A yard robot's lift actuator hangs at its rear end between two lugs inside the welded steel hull. Design the lug; we need 6,000 a year.

Datum: the corner where the front face of an upright 3 mm bulkhead meets the top of the floor.

- Pin: 10 mm diameter, lying across, 25 mm ahead of the bulkhead and 112 mm above the floor.
- Actuator eye: 20 mm wide, 22 mm in diameter, between the lugs.
- Actuator body: starts 18 mm ahead of the pin, is wider than the lugs' spacing, and swings by about 3° each way.
- Above, the bulkhead bends forward into a deck; its underside is 149 mm above the floor, with a 3 mm inside radius.

The actuator pulls forward with up to 3,000 N, shared by both lugs. The thin bulkhead must not dish. The hull is coated after welding and gets damp inside.

The pull is 1,500 N a lug, square to a 3 mm wall. A short lug would push all of it into one spot of that wall, so I make the lug a beam 145 mm high, welded along the bulkhead and to the floor. It stops 1 mm below the deck's bend.

Taken as held at its ends, the beam sees 1,500 × 112 × 33 / 145 = 38 N m at the pin and nothing at the ends. Its depth follows that: 12 mm at top and bottom, 38 mm at the pin. In 6 mm plate, less the hole, this gives about 35 MPa, which mild steel S235 bears easily. The pin presses on the hole with 1,500 / (10 × 6) = 25 MPa.

The nose ends 13 mm ahead of the pin, with 8 mm corner radii, and so clears the swinging actuator body. The outline is laser-cut. The hole is reamed in line with its partner after welding, because the heat moves both.

CAD program (build123d, mm):

```python
"""Anchor lug. +x is forward and +z up, counted from the robot's origin: the brief's datum lies at x = -63, z = 83."""

from functools import cache
from build123d import *

STEEL = 3
FLOOR_Z = 80
BULKHEAD_X = (-66, 100)
DECK_Z = 235
LUG_T = 6
CASE_PIN = (-38, 195)
PIN_D = 10


def side(y):
    """The plane at y, sketched in x and z; its normal is -y."""
    return Plane.XZ.offset(-y)


def beside(points, by, closed=True):
    """The corners of a line that runs parallel to points, by so much to their left."""
    corners, out = [Vector(p) for p in points], []
    for k, corner in enumerate(corners):
        ways = [(corner - corners[k - 1]).normalized(), (corners[(k + 1) % len(corners)] - corner).normalized()]
        if not closed and k in (0, len(corners) - 1):
            ways = [ways[k == 0]] * 2
        shift = (ways[0] + ways[1]) * (by / (1 + ways[0].dot(ways[1])))
        out.append((corner.X - shift.Y, corner.Y + shift.X))
    return out


def outline(plane, points, radius=0, inset=0):
    """A polygon on plane, moved in by inset, with round corners."""
    clockwise = sum(a[0] * b[1] - a[1] * b[0] for a, b in zip(points, points[1:] + points[:1])) < 0
    with BuildSketch(plane) as sketch:
        Polygon(*beside(points[::-1] if clockwise else points, inset), align=None)
        if radius:
            fillet(sketch.vertices(), radius)
    return sketch.sketch


def rounds(plane, d, at=((0, 0),)):
    with BuildSketch(plane) as sketch:
        with Locations(*at):
            Circle(d / 2)
    return sketch.sketch


def through(sketch, reach=400):
    """Cuts the sketch right through the piece that is being built."""
    extrude(sketch, reach, both=True, mode=Mode.SUBTRACT)


@cache
def make_anchor_lug():
    """A beam from floor to deck, so that the actuator's pull doesn't dish the bulkhead."""
    x, z = CASE_PIN
    wall, floor, top = BULKHEAD_X[0] + STEEL, FLOOR_Z + STEEL, DECK_Z - 2 * STEEL - 1
    with BuildPart() as lug:
        extrude(outline(side(LUG_T), [(wall, floor), (wall + 12, floor), (x + 13, z - 11), (x + 13, z + 11), (wall + 12, top), (wall, top)]), LUG_T)
        fillet(lug.edges().filter_by(Axis.Y).group_by(Axis.X)[-1], 8)
        through(rounds(side(0), PIN_D + 0.2, [CASE_PIN]))
    return lug.part


result = make_anchor_lug()
```
